The front half of a toy robot's left forearm joins its rear half on the plane through elbow and wrist, swings 60° forward at the elbow and lets the hand turn 90° each way. Taking the elbow's centre as datum, the upper arm offers two cheeks 22.8 mm apart and 3 mm thick with 10.3 mm holes, on an axis that rises 12° outward, each for a rubber ring of 8 mm bore and 1.5 mm cord, and between them an arch 11.4 mm above that axis, with an 8.6 mm wide slot that ends 4.4 mm in front of the joint plane. The wrist's centre is 83 mm below and 3.5 mm outward, where the hand brings a 20.2 mm journal with its own ring, a 25 mm flange behind the bearing, and a 4 mm wide lug reaching 16 mm from its axis; the hand holds 30 g, and 50,000 forearms are made a year. The rear half brings four 2.2 x 8 mm tapping screws: 14 mm outward and 22 mm below the elbow, 8 mm inward and 25 mm below, 7 mm inward and 63 mm below, and 13 mm outward and 71 mm below; the columns of the last two reach 5 and 3 mm past the joint plane.

The hand's flange has to be trapped behind the wrist's bearing, so the forearm is split, and this half is moulded in ABS with 1.8 mm walls.

At the top, half journals of 10 mm stand on each side of a 22 mm knuckle. Their grooves have an 8 mm root, so a 1.5 mm ring is squeezed into 1.15 mm and holds the pose. An 8 mm wide lug on the knuckle runs in the arch's slot and meets its end with the arm straight; a web behind it carries the knock into the shell. A heel on the front meets the arch at 60°. Solid, lug and heel would be about 4 mm thick, over twice the shell, and could sink or hold voids. So both are hollowed from the joint side to 1.2 mm walls, and the web runs on through the lug.

The forearm swells to 53 mm and closes to a thick cuff, whose 20.5 mm bore is the wrist's bearing, about 3.7 mm long. Two ribs just above it stop the hand's lug at 90° each way. If they filled the corner between cuff and shell, they would be lumps about 6 mm thick, against the shell's 1.8 mm, and would sink or hold voids. So each is a 1.2 mm wall along the corner's inner edge, with a pocket between it and the shell; the hand's lug reaches past the wall and meets its full thickness. The cuff, twice as thick as the shell, can sink too, so the gate belongs there. Bosses for four screws are cored down to the wall to lessen sink marks; faint ones can still show, as the bosses' own walls are about 1.8 mm thick there, as much as the shell.

The part in build123d (millimetres):

```python
"""Left forearm front. The origin is the elbow's centre; X points outward, Y up, and Z forward from the joint plane."""

import math
from collections import namedtuple
from functools import cache
from build123d import *

WALL = 1.8
DRAFT = 1
PIN_DRAFT = 0.6
COLUMN_DRAFT = 0.8
FIT = 0.1
SPIGOT = 1
SEAT = 2.8
BOSS_WALL = 1.2
RIB = 1.2
Screw = namedtuple("Screw", "d head height well boss pilot clear")
SMALL = Screw(2.2, 4.2, 1.83, 4.7, 4.6, 1.7, 2.4)
ELBOW_RANGE = (0, 60)
ELBOW_TILT = 12
WRIST_AT = (3.5, -83)  # from the elbow
RING_GROOVE = 2
JOURNAL_PLAY = 0.15
SWIVEL_GAP = 1.25
ELBOW_GAP = 1.15
SWIVEL_RING = 18
ELBOW_RING = 8
SWIVEL_BORE, ELBOW_BORE = SWIVEL_RING + 2 * SWIVEL_GAP, ELBOW_RING + 2 * ELBOW_GAP
SWIVEL_LENGTH = 4
SWIVEL_FLANGE = 12.5
SWIVEL_LUG_WIDTH = 4
FORK_HALF, FORK_WALL = 11.4, 3
ELBOW_LUG, ELBOW_HEEL = (4, 15, 4.4), (2, 11)  # half width, reach and thickness; half width and reach
KNUCKLE_R = 11
FOREARM = [(15.5, -14), (26.5, -46), (18.5, WRIST_AT[1])]  # radius and height of top, belly and cuff
FOREARM_CAP = (WRIST_AT[0], -33)
FOREARM_SCREWS = {"Left": [(14, -22), (-8, -25), (-7, -63, 5), (13, -71, 3)], "Right": [(14, -22), (-14, -62)]}


def corners(outline):
    """Each corner's point, radius, and the directions that enter and leave it; and the sense in which the outline runs."""
    points = [Vector(*c[:2]) for c in outline]
    ways = [(b - a).normalized() for a, b in zip(points, points[1:] + points[:1])]
    sense = math.copysign(1, sum(a.cross(b).Z for a, b in zip(points, points[1:] + points[:1])))
    return [(p, c[2] if len(c) > 2 else 0, ways[k - 1], ways[k]) for k, (p, c) in enumerate(zip(points, outline))], sense


def grown(outline, by):
    """The outline moved outward."""
    found, sense = corners(outline)
    out = []
    for point, radius, a, b in found:
        point += Vector(a.Y + b.Y, -a.X - b.X) * (sense * by / (1 + a.dot(b)))
        out.append((point.X, point.Y, radius and max(radius + by * sense * math.copysign(1, a.cross(b).Z), 0.7)))
    return out


def wire(outline):
    edges, runs = [], []
    for point, radius, a, b in corners(outline)[0]:
        lead = radius * math.tan(math.acos(a.dot(b)) / 2)
        runs.append((point - a * lead, point + b * lead, a))
    for (start, end, way), (after, _, _) in zip(runs, runs[1:] + runs[:1]):
        if (end - start).length > 1e-6:
            edges.append(Edge.make_tangent_arc(start, way, end))
        if (after - end).length > 1e-6:
            edges.append(Edge.make_line(end, after))
    return Wire(edges)


def rect(x0, x1, y0, y1, radius=0):
    return [(x0, y0, radius), (x1, y0, radius), (x1, y1, radius), (x0, y1, radius)]


def polar(radius, angle, about=(0, 0)):
    return about[0] + radius * math.cos(math.radians(angle)), about[1] + radius * math.sin(math.radians(angle))


def block(outline, z0, z1, draft=DRAFT, edge=0):
    """The outline at z0, extruded to z1. It narrows by the draft (a negative one widens it); edge rounds the far end."""
    if draft < 0:
        return block(grown(outline, abs(z1 - z0) * math.tan(math.radians(-draft))), z1, z0, -draft)
    face = Face(wire(outline[::int(corners(outline)[1])]))
    way = (0, 0, abs(z1 - z0))
    solid = Solid.extrude_taper(face, way, draft) if draft else Solid.extrude(face, way)
    if edge:
        solid = solid.fillet(edge, solid.faces().sort_by(Axis.Z)[-1].edges())
    return Pos(0, 0, z0) * (solid if z1 > z0 else solid.mirror(Plane.XY))


def turned(profile, axis=Axis.Z, arc=360):
    """A profile of (radius, height) revolved about the axis."""
    return Plane(axis.position, z_dir=axis.direction).location * Solid.revolve(Plane.XZ * Face(wire(profile)), arc, Axis.Z)


def post(at, d, z0, z1, draft=PIN_DRAFT, edge=0):
    """A round block, d across at z0."""
    far = d / 2 - abs(z1 - z0) * math.tan(math.radians(draft))
    return Pos(*at) * turned([(0, z0), (d / 2, z0), (far, z1, edge), (0, z1)])


def half_turned(profile, at=(0, 0), angle=90, sunk=0):
    """The upper half of a profile of (radius, length) revolved about a line in the parting; a core's reaches just under it."""
    whole = Solid.revolve(Face(wire([(c[1], c[0], *c[2:]) for c in profile])).rotate(Axis.X, -sunk), 180 + 2 * sunk, Axis.X)
    return Location((*at, 0), angle) * whole


def bore(d, start, end, at=(0, 0), angle=90):
    """The half of a bore that lies in the parting."""
    return half_turned(rect(0, d / 2, start, end), at, angle, 15)


def rib(x0, x1, y0, y1, start=0, end=60):
    """A rib whose free edge lies at start; it thickens toward the wall."""
    return block(rect(x0, x1, y0, y1), start - 2 * (start == 0), end, -PIN_DRAFT)


def across(profile, x0, x1):
    """A profile of (y, z) extruded along X."""
    return Solid.extrude(Plane.YZ.offset(x0) * Face(wire(profile)), (x1 - x0, 0, 0))


def reaches(places):
    return [(place[:2], place[2] if len(place) > 2 else 0) for place in places]


def wells(places, screw):
    """Cuts into the outside of the half that takes the screw heads."""
    return [post(at, screw.well, SEAT - reach, 70, -PIN_DRAFT) for at, reach in reaches(places)]


def columns(places, screw):
    """The walls round those wells."""
    return [post(at, screw.well + 2 * BOSS_WALL, -1 - reach, 70, -COLUMN_DRAFT) for at, reach in reaches(places)]


def column_ends(places, screw):
    """What of them stands over the parting."""
    return [post(at, screw.well + 2 * BOSS_WALL, -reach, 0.5, -COLUMN_DRAFT) for at, reach in reaches(places) if reach]


def sockets(places, screw, gap=0):
    """In each column's end a recess with a lead-in for the other half's spigot, and the clearance hole."""
    r = screw.boss / 2 + FIT
    profile = [(0, -0.4), (r + 0.4, -0.4), (r, 0.4), (r, SPIGOT + gap), (screw.clear / 2, SPIGOT + gap), (screw.clear / 2, SEAT + 0.5), (0, SEAT + 0.5)]
    return [Pos(*at, -reach) * turned(profile) for at, reach in reaches(places)]


def spigots(places, screw):
    """The ends of the bosses that stand over the parting."""
    r = screw.boss / 2
    return [Pos(*at) * turned([(0, 0.5), (r, 0.5), (r, 0.3 - SPIGOT), (r - 0.3, -SPIGOT), (0, -SPIGOT)]) for at, reach in reaches(places) if not reach]


def bosses(places, screw, start=-2):
    return [post(at, screw.boss + 0.1 * (not reach), reach - SPIGOT if reach else start, 70, -PIN_DRAFT) for at, reach in reaches(places)]


def cored_pilots(places, screw, hollow, start=-SPIGOT):
    """Pilots that core their bosses right down to the wall round that hollow."""
    ceiling = lambda at: max(point.Z for point, _ in hollow.find_intersection_points(Axis((*at, 0), (0, 0, 1))))
    return [post(at, screw.pilot + 0.08, start + reach - 0.5, min(ceiling(polar(screw.pilot / 2, turn, at)) for turn in range(0, 360, 90)))
            for at, reach in reaches(places)]


def moulding(outside, inside, *side_cores):
    """The piece: what its cavity leaves, less what its core and side cores take."""
    with BuildPart() as piece:
        add(outside)
        for hollow in (inside, *side_cores):
            if hollow:
                add(hollow, mode=Mode.SUBTRACT)
    return piece.part


TRUNNION_R = ELBOW_BORE / 2 - JOURNAL_PLAY
ELBOW_RING_X = FORK_HALF + FORK_WALL / 2


def barrel(wall=0):
    """The forearm's bulb, with a thick cuff as the wrist's bearing."""
    (top_r, top), (belly_r, belly), (cuff_r, cuff) = FOREARM
    top, cuff = top - wall, cuff + (SWIVEL_LENGTH - 0.3 if wall else 0)
    side = Edge.make_spline([(top, top_r - wall), (top - 9, belly_r - 5 - wall), (belly, belly_r - wall), (cuff + 14, belly_r - 3 - wall), (cuff + 0.3, cuff_r - wall / 2)])
    lines = Wire.make_polygon([side @ 1, (cuff - 0.3, 0), (top + 0.5, 0), side @ 0], close=False)
    sunk = 2 * bool(wall)
    return Location((WRIST_AT[0], 0, 0), 90) * Solid.revolve(Face(Wire([side, *lines.edges()])).rotate(Axis.X, -sunk), 180 + 2 * sunk, Axis.X)


def knuckle(wall=0):
    r = KNUCKLE_R - wall
    return half_turned([(0, r), (r, r, r - 0.4), (r + 0.1, -13, 5), (r + 5, -18.5), (r + 2, -24), (0, -24)], angle=90 + ELBOW_TILT, sunk=2 * bool(wall))


def elbow_stops(wall=0):
    """On the knuckle's front half: a lug that meets the end of the arch's slot with the arm straight, and a heel that meets the arch with it bent.
    With a wall: the pockets inside them, open to the joint."""
    (half, top, thick), (heel_half, heel) = ELBOW_LUG, ELBOW_HEEL
    low, high = (Vector(FORK_HALF + (z + 2) * math.tan(math.radians(PIN_DRAFT)), z).rotate(Axis.Z, ELBOW_RANGE[1]) for z in (2, heel))
    profile = [(low.X, 0), (low.X, low.Y), (high.X, high.Y), (-22, high.Y + 1), (-22, 0)]
    foot = KNUCKLE_R - WALL + wall if wall else KNUCKLE_R - 3
    stops = [block(rect(wall - half, half - wall, foot, top - wall, 1), -bool(wall), thick - wall),
             across(grown(profile, -wall), -5, 5) & block(rect(wall - heel_half - 0.2, heel_half + 0.2 - wall, -30, 10), 0, 25)]
    return [Rot(0, 0, ELBOW_TILT) * stop for stop in stops]


@cache
def forearm_forms(side, back):
    screws, root, end = FOREARM_SCREWS[side], ELBOW_RING / 2, FORK_HALF + FORK_WALL + 0.1
    groove = ELBOW_RING_X - RING_GROOVE / 2, ELBOW_RING_X + RING_GROOVE / 2
    trunnion = [(0, 8), (TRUNNION_R, 8), (TRUNNION_R, groove[0] - 0.06), (root, groove[0]), (root, groove[1]), (TRUNNION_R, groove[1] + 0.06),
                (TRUNNION_R, end - 0.15), (0, end + 0.15)]
    with BuildPart() as outside:
        add(barrel())
        add(knuckle())
        add([*[half_turned(trunnion, angle=ELBOW_TILT + turn) for turn in (0, 180)],
             Pos(*FOREARM_CAP, FOREARM[1][0] - 0.4) * Rot(-11, 0, 0) * post((0, 0), 14.5, -3, 0.1, 12, 0.6), *(column_ends(screws, SMALL) if back else [])])
        if back:
            add(wells(screws, SMALL), mode=Mode.SUBTRACT)
        else:
            add([*spigots(screws, SMALL), *elbow_stops()])
    with BuildPart() as inside:
        add(barrel(WALL))
        add(knuckle(WALL))
        if not back:
            add(elbow_stops(RIB))
        ledge = WRIST_AT[1] + SWIVEL_LENGTH
        # the wrist's stops are thin walls, with a pocket between each and the shell
        stops = [rib(*sorted(WRIST_AT[0] + x * (SWIVEL_FLANGE + 0.6 + t) for t in (0, RIB)), ledge - 1, ledge + 2.4, SWIVEL_LUG_WIDTH / 2 - 0.05) for x in (-1, 1)]
        web = Rot(0, 0, ELBOW_TILT) * rib(-0.75, 0.75, 3, ELBOW_LUG[1])  # under the lug and on through it
        add(columns(screws, SMALL) if back else [*bosses(screws, SMALL), *stops, web], mode=Mode.SUBTRACT)
        add([*(sockets(screws, SMALL) if back else cored_pilots(screws, SMALL, barrel(WALL))), bore(3.4, -20, 20, angle=ELBOW_TILT), bore(SWIVEL_BORE, -3, SWIVEL_LENGTH + 1, WRIST_AT)])
    return outside.part, inside.part


result = moulding(*forearm_forms('Left', False))
```
